The pin joins a folding drone arm to the body, and the arm swings about it through 135 degrees by hand. Heights count down from the top face of the arm's root.
- The arm's root has walls at 0 to 4 and 40 to 44 mm, bored 6 mm H7.
- Between them are two body tongues at 5.5 to 10.5 and 33.5 to 38.5 mm, with bronze bushes of 6 mm bore.
- At full thrust one tongue may pull on the pin with up to 2.5 kN, sideways.
- Anything above or below the root stays within 14 mm diameter.
- The pin must not work loose in vibration, and must come out for repairs. It works outdoors in rain.
- 400 a year.

Bending decides the material. The tongue's middle is 6 mm from the middle of the arm's wall, so 2.5 kN gives at most 15 N m. On a 5.96 mm shank (W = 20.8 mm³) that is about 720 MPa, too much for soft stainless. Hardened 420 stands it, resists rain and wears well against bronze. Shear alone is only 90 MPa.

The pin is turned from bar, and its shank is ground after hardening to 0.04 mm under the 6 mm bores. A 10 mm head, 2 mm thick, rests on the upper face.

Below the arm's root the pin steps down to an M5 thread for a lock nut, which holds without being pulled tight, so the hinge stays free. The shank ends just inside the lower face, so the nut meets the arm and not the pin's shoulder. A groove gives the thread its run-out.

The head has two flats 8 mm apart (+0/-0.1), milled before hardening, which take the same size of spanner as the nut. With a plain round head the pin could not be held while the nut is turned: its shank is loose in the bores, and the lock nut drags on the thread all the way on and off.

The model, in CadQuery:

```python
"""Hinge pin."""

import cadquery as cq

ROOT = 44
PIN_D = 6
HEAD_FLATS = 8  # across, for the same spanner as the lock nut


def lathe_piece(profile, *grooves):
    """A groove is its lower side, its width and its diameter."""
    piece = cq.Workplane("XZ").polyline(profile).close().revolve(360, (0, 0), (0, 1))
    for z, width, d in grooves:
        ring = cq.Workplane("XY", origin=(0, 0, z)).circle(d).circle(d / 2).extrude(width)
        piece = piece.cut(ring)
    return piece


HINGE_PIN = [(0, 2), (4.5, 2), (5, 1.5), (5, 0), (PIN_D / 2 - 0.02, 0), (PIN_D / 2 - 0.02, 0.5 - ROOT), (2.5, 0.1 - ROOT), (2.5, -ROOT - 7.5), (2, -ROOT - 8), (0, -ROOT - 8)]
PIN_RELIEF = (-ROOT - 1.1, 1.2, 3.8)  # run-out of the M5 thread

result = lathe_piece(HINGE_PIN, PIN_RELIEF).intersect(
    cq.Workplane("XY").box(HEAD_FLATS, 2 * PIN_D, 3 * ROOT)  # only the head is wide enough to be cut
)
```
